A soft robot cat wags a stuffed tail, and this piece carries the motion into it. All lengths run back from the tail's vertical pivot.

It is held in a lever's fork: a slot 4.15 mm wide and 7.4 mm high, open at the top and rear, closed 4.9 mm from the pivot. Two 2 mm cross pins pass at 10 and 21 mm, at mid-height; the fork ends at 26 mm. Behind it the tail's fur reaches to 298 mm. A tube of wadding, from 60 mm on, must slide over the piece and come off again in service.

The tail swings 30° each way, once a second. Fur and wadding weigh about 50 g and must not droop. When a hand holds the tail, the drive pushes with 0.26 N m in the middle of its fast stroke, with three times that in the middle of its slow one, and harder still near the ends of the sweep. People also fold the tail over. The gearbox should never feel more than about 1 N m. Dry rooms; 20,000 a year.

The piece has to hold the tail up, yet give way before the gearbox suffers. A tapering PA6 rod, moulded with an upward bow, does both.

It is taller than wide: 7.2 × 3.8 mm at the fork, 7 × 3 mm at 54 mm and 4.5 × 2.2 mm near the tip. The height carries the tail's weight; the thin side lets it flex with the wag. A straight rod would let the tail droop: 50 g spread along the tail lowers the rod's tip by about 20 mm, at 1,000 MPa for PA6 that has taken up the room's moisture, and creep, which can halve that modulus over months, brings it to about 40 mm. So the rod bows upward behind the fork, 40 mm at its tip: the tail starts about 20 mm high and settles towards level; a much taller rod would pass too much to the gearbox. The tongue fits the slot either way up, so the rod must be pinned with its tip high. At 0.26 N m the 7 × 3 section sees at most 260 / 8.7 = 30 MPa. On the slow stroke and near the ends of the sweep the rod folds instead, at an estimated 0.6 N m, and at about 1 N m up or down. Whether it keeps a bend afterwards is to be tested.

The tongue is 4 mm thick and fills the slot's height, with 2.15 mm holes for the pins. Its heel stops 0.9 mm short of the slot's end, which leaves room for the stub of the gate.

At 258 mm the rod ends in a rounded button, 10 mm across, so that it cannot poke through the wadding.

The model, in FreeCAD:

```python
"""Tail spine. y runs back from the pivot; z = 0 lies 20.9 below the slot's floor.

TAIL_START, PIVOT and SPINE_END are measured from the middle of the cat's head.
"""

import FreeCAD as App
import Part
from FreeCAD import Vector

TAIL_START = 316  # where the tail's fur begins
PIVOT = (0, 262)
SHAFT = 2
RUN = 0.15
LEVER_Z = 19.3
HUB_TOP = 28.3
FORK_L = 26
FORK_FLOOR = 1.6
FORK_FROM = 6
CROSS_PINS = (10, 21)
SPINE_HEEL = FORK_FROM - 0.2  # the spine stops 0.9 short of the slot's closed end, which leaves room for its gate's stub
CROSS_PIN_Z = (LEVER_Z + FORK_FLOOR + HUB_TOP) / 2
SPINE_T, SPINE_END, SPINE_BUTTON = 4, 520, 10  # thickness of its tongue; its end, and the blunt button there
SPINE_L, BEND_FROM = SPINE_END - PIVOT[1], TAIL_START - PIVOT[1]
SPINE_ROD = [(FORK_L, 7.2, 3.8), (BEND_FROM, 7, 3), (SPINE_L - SPINE_BUTTON / 2, 4.5, 2.2)]
SPINE_BOW, BOW_STEPS = 40, 10  # rise of the unloaded rod's tip, which the tail's weight and creep take back; steps that draw the curve
BOW_L = SPINE_ROD[-1][0] - FORK_L


def slot(centre, up, high, thick):
    """Upright slot outline around centre, with its long side along up."""
    r = thick / 2
    side = Vector(r, 0, 0)
    top = centre + up * (high / 2 - r)
    bottom = centre - up * (high / 2 - r)
    return Part.Wire([
        Part.LineSegment(bottom + side, top + side).toShape(),
        Part.Arc(top + side, top + up * r, top - side).toShape(),
        Part.LineSegment(top - side, bottom - side).toShape(),
        Part.Arc(bottom - side, bottom - up * r, bottom + side).toShape(),
    ])


foot = LEVER_Z + FORK_FLOOR

# a tapering nylon rod, which slides into the tail's wadding
sections = [SPINE_ROD[0], *([a + (b - a) * k / BOW_STEPS for a, b in zip(*SPINE_ROD[1:])] for k in range(BOW_STEPS + 1))]
profiles = []
for y, high, thick in sections:  # each stands square to the bow
    t = (y - FORK_L) / BOW_L
    up = Vector(0, -2 * SPINE_BOW * t / BOW_L, 1).normalize()
    profiles.append(slot(Vector(0, y, CROSS_PIN_Z + SPINE_BOW * t ** 2), up, high, thick))
rod = Part.makeLoft(profiles, True, True)

# the tongue
tongue = Part.makeBox(SPINE_T, FORK_L + 1 - SPINE_HEEL, HUB_TOP - foot, Vector(-SPINE_T / 2, SPINE_HEEL, foot))
for y in CROSS_PINS:
    tongue = tongue.cut(Part.makeCylinder((SHAFT + RUN) / 2, SPINE_T + 2, Vector(-SPINE_T / 2 - 1, y, CROSS_PIN_Z), Vector(1, 0, 0)))

button = Part.makeCylinder(
    SPINE_BUTTON / 2,
    SPINE_T - 1,
    Vector(-(SPINE_T - 1) / 2, SPINE_L - SPINE_BUTTON / 2, CROSS_PIN_Z + SPINE_BOW),
    Vector(1, 0, 0),
)
button = button.makeFillet(1.2, [e for e in button.Edges if isinstance(e.Curve, Part.Circle)])

result = tongue.fuse([rod, button])
Part.show(result)
```
